The sliding half of a music stand's pole carries the desk on its top. From its lower end, the desk's M5 pivot bolt lies 536.5 mm up, square to the axis, between two cheeks that stand 2.4 mm apart and grip at a radius of about 7 mm. A collar guides the tube in ribs 10.4 mm across. With the pole down, the collar's 10.5 mm mouth lies 488 mm up, and nothing wider may reach it. A plastic plug enters the lower end with a 7.4 mm spigot and springs two opposite 4 mm barbs outward, centred 18 mm up. A hand's 20 N on the desk's edge, 215 mm to one side of the pole, bends the tube with 4.3 N m in the plane of the bolt, and a clamp screw presses on it with 500 N. It is stored in damp cupboards; 100,000 are made yearly.

One piece can be both pole and pivot if the tube's own end is pressed flat, which saves a welded fitting.

S355 tube of 10 × 1.2 mm slides in the 10.4 mm guide with room for a powder coat against rust, and its 7.6 mm bore takes the spigot. Two walls pressed together give the 2.4 mm flat. Its width follows from the tube's girth, with a round fold at each edge: π × 7.6 / 2 + 2.4 = 14.3 mm. Between the folds 11.9 mm is flat, 6 mm to either side of the bolt, so the cheeks, at their radius of 7 mm, grip it above and below the bolt but not beside it. That is enough, as the same clamping force at the same radius gives the same friction. The program's 15 mm is 0.7 mm more than the tube can give, and must be drawn as 14.3 mm before the press tool is made. The hand's moment makes 4,300 / 65 = 66 MPa in the round part. The flat bends across its thin side, where its section modulus is only 12.8 mm³: 4,300 / 12.8 = 336 MPa, against the steel's yield of 355 MPa. It holds, but with 5% to spare it is the tube's weak spot.

The flat is 28 mm long, with 12 mm of transition below it. The widening therefore starts at 505 mm, 17 mm above the lowered collar.

The bolt hole is 5.4 mm and leaves 5.8 mm of metal to the end. The cross hole for the barbs is 4.8 mm, so that they still spring out once it is coated.

The part in FreeCAD (millimetres):

```python
"""Upper tube."""

import FreeCAD as App
import Part
from FreeCAD import Vector

M5_HOLE = 5.4
UPPER_D, UPPER_WALL, UPPER_L = 10, 1.2, 545
FLAT_L, FLAT_HOLE_AT = 28, 8.5
FLAT_W, FLAT_RUN = 15, 1.2 * UPPER_D
BARB_AT = 18
BARB_HOLE = 4.8

start = UPPER_L - FLAT_L


def slot(length, width, z):
    r = width / 2
    y = length / 2 - r
    p1, p2 = Vector(-r, -y, z), Vector(-r, y, z)
    p3, p4 = Vector(r, y, z), Vector(r, -y, z)
    return Part.Wire([
        Part.LineSegment(p1, p2).toShape(),
        Part.Arc(p2, Vector(0, length / 2, z), p3).toShape(),
        Part.LineSegment(p3, p4).toShape(),
        Part.Arc(p4, Vector(0, -length / 2, z), p1).toShape(),
    ])


def transition(inset):
    bottom = slot(UPPER_D - 2 * inset + 0.02, UPPER_D - 2 * inset, start - FLAT_RUN)
    top = slot(FLAT_W - 2 * inset, max(2 * (UPPER_WALL - inset), 0.05), start)
    return Part.makeLoft([bottom, top], True, True)


tube = Part.makeCylinder(UPPER_D / 2, start - FLAT_RUN)
tube = tube.cut(Part.makeCylinder(UPPER_D / 2 - UPPER_WALL, start - FLAT_RUN))
tube = tube.fuse(transition(0)).cut(transition(UPPER_WALL))

flat = Part.Face(slot(FLAT_W, 2 * UPPER_WALL, start)).extrude(Vector(0, 0, FLAT_L))
tube = tube.fuse(flat)

for diameter, height in ((M5_HOLE, UPPER_L - FLAT_HOLE_AT), (BARB_HOLE, BARB_AT)):
    tube = tube.cut(
        Part.makeCylinder(
            diameter / 2, 2 * UPPER_D, Vector(-UPPER_D, 0, height), Vector(1, 0, 0)
        )
    )

result = tube
Part.show(result)
```
